A robot vacuum reverses onto its dock, and two contacts on its rear wall take 19 V and 1 A from the dock's sprung fingers. Design one contact; both are alike, so 400,000 are needed a year.

It sits on a flat seat, 18 × 26 mm, in the outside of the moulded rear wall. Measured from the seat's centre, two slots go through the wall at 10.6 mm above and below. Each is 6.4 wide and 1.4 high. The wall is curved inside, so it is 2.9 to 3.9 mm thick at the slots.

The dock's finger meets the centre, with several millimetres of error in height and to the side. A wire is soldered on from inside. The contact gets wiped at every docking, sees household dust and damp, and must not come loose.

This is a stamping from 0.4 mm brass strip, nickel plated against tarnish. A progressive die notches the strip, bends both tabs and cuts the piece off, with little waste at 400,000 a year.

The face is a flat plate 16 wide and 19.6 high with 1.5 mm corners, so the dock's finger may miss the centre by nearly 8 mm sideways and 10 in height.

At top and bottom a 6 mm wide tab turns back through the slot, with an inside radius of 0.4 mm, equal to the thickness. After fitting, the tabs are folded towards each other behind the wall. The folds lie 3.8 mm behind the seat. The upper one bears on the thickest part of the wall and the lower one has about 0.4 mm to spare, so the plate is held without screw or glue. The upper fold also takes the solder. A tab's section is 6 × 0.4 = 2.4 mm², ample for 1 A.

The part in OpenSCAD (millimetres):

```openscad
/* Charging contact. */

$fn = 96;

CONTACT_W = 16;
CONTACT_H = 22;
CONTACT_T = 0.4;
CONTACT_TAB_W = 6;
CONTACT_REACH = 4.2;
CONTACT_FOLD = 3;
CORNER_R = 1.5;

t = CONTACT_T;
top = CONTACT_H / 2;
reach = CONTACT_REACH;
eps = 0.1;

function polar(radius, angle, centre = [0, 0]) =
    centre + radius * [cos(angle), sin(angle)];

// Points along a quarter bend, both ends included
function bend(radius, start, end, centre) =
    let (n = $fn / 4)
    [for (i = [0:n]) polar(radius, start + (end - start) * i / n, centre)];

module oblong(w, h, r) {
    offset(r = r)
        square([w - 2 * r, h - 2 * r], center = true);
}

// Upper half of the folded strip, seen from the side
module half_profile() {
    root = [t, top - 2 * t];
    tip = [reach - 2 * t, top - 2 * t];
    fold_end = top - CONTACT_FOLD - t;

    polygon(concat(
        [[-t, -eps]],
        bend(2 * t, 180, 90, root),
        bend(2 * t, 90, 0, tip),
        [[reach, fold_end], [reach - t, fold_end]],
        bend(t, 0, 90, tip),
        bend(t, 90, 180, root),
        [[0, -eps]]
    ));
}

module folded_sheet(width) {
    rotate([90, 0, 0])
        linear_extrude(height = width, center = true) {
            half_profile();
            mirror([0, 1]) half_profile();
        }
}

module plate() {
    intersection() {
        folded_sheet(CONTACT_W + 2);
        union() {
            // the tabs, over their whole reach
            translate([-1, -CONTACT_TAB_W / 2, -top - 1])
                cube([reach + 2, CONTACT_TAB_W, CONTACT_H + 2]);
            // the wide plate, only at the flat back wall
            rotate([90, 0, 90])
                linear_extrude(height = 4 * t, center = true)
                    oblong(CONTACT_W, CONTACT_H - 6 * t, CORNER_R);
        }
    }
}

plate();
```
